- Vertical shaft that carries a spinning toy robot on its foot and drives that foot.
- Heights from the floor:
  - clutch hub, 3.2 to 12 mm, bore 2.47 mm, must turn with the shaft
  - loose foot, hub 12.2 to 21.2 mm, bore 3.1 mm; it carries the robot's weight through a recess 5.3 mm across and 1 mm deep in its top
  - gearbox bearing, 27 to 35.5 mm, bore 3.15 mm
  - side support, 57.2 to 60.2 mm, 3.15 mm wide
  - gear, 60.5 to 67.6 mm, bore 2.47 mm, must turn with the shaft and takes the weight from above
  - top bearing, 68.2 to 70.8 mm, bore 2.65 mm
- At 50 mm height the head of a pin lies 1.95 mm from the shaft's axis.
- Torque 0.05 N m, downward press 110 N, and a sideways knock of 50 N at the floor.
- 200,000 a year.

The knock decides the steel. 50 N at the floor, 27 mm below the bearing, bends a 3 mm shaft with 50 x 27 / 2.65 = 509 MPa. A 4 mm shaft would hit the pin's head, so I stay at 3 mm and use toughened boron steel.

The weight needs a ledge near the bottom. A collar 5 mm across and 1 mm thick, headed on the wire, stands in the foot's recess. Both ends are reduced to 2.5 mm. Their shoulders, at 12 and 60.5 mm, stop clutch and gear as they are pressed on, so nobody has to set a height. The upper shoulder also passes the weight from the gear into the shaft. The two press seats are knurled, so that the grip doesn't rest on friction alone as the plastic relaxes. The program leaves the knurls out and shows plain 2.5 mm ends. They are 2.7 mm across, and the upper one must end below 67.6 mm, as it would jam in the top bearing's 2.65 mm bore.

The shaft runs from 4 to 70.5 mm, with pointed ends for assembly.

The part in build123d (millimetres):

```python
"""Pedestal shaft."""

from build123d import *

CONE = [(19.5, 2), (19.2, 8), (14, 17), (8.5, 22.2)]
CLUTCH_Z = (3.2, 12)
COLLAR_D = 5
COLLAR_T = 1
SPIN_SHAFT_D = 3
SPIN_END_D = 2.5
SPIN_GEAR_Z = (60.5, 64.4, 67.6)
SPIN_SHAFT_Z = (4, 70.5)


def shaft_profile(foot, *steps):
    """From its foot up, through steps given as diameter and upper end; both ends are pointed."""
    corners, z = [], foot
    for d, end in steps:
        corners, z = corners + [(d / 2, z), (d / 2, end)], end
    (low, _), *middle, (high, top) = corners
    return [(0, foot), (low - 0.25, foot), (low, foot + 0.4), *middle, (high, top - 0.4), (high - 0.25, top), (0, top)]


def pedestal_shaft_profile():
    """Clutch and spin gear are pressed on against its shoulders; the collar stands on the cone."""
    (foot, top), collar = SPIN_SHAFT_Z, CONE[-1][1]
    return shaft_profile(foot, (SPIN_END_D, CLUTCH_Z[1]), (SPIN_SHAFT_D, collar - COLLAR_T), (COLLAR_D, collar), (SPIN_SHAFT_D, SPIN_GEAR_Z[0]),
                         (SPIN_END_D, top))


profile = pedestal_shaft_profile()

with BuildPart() as piece:
    with BuildSketch(Plane.XZ):
        Polygon(*profile, align=None)
    revolve(axis=Axis.Z)

result = piece.part
```
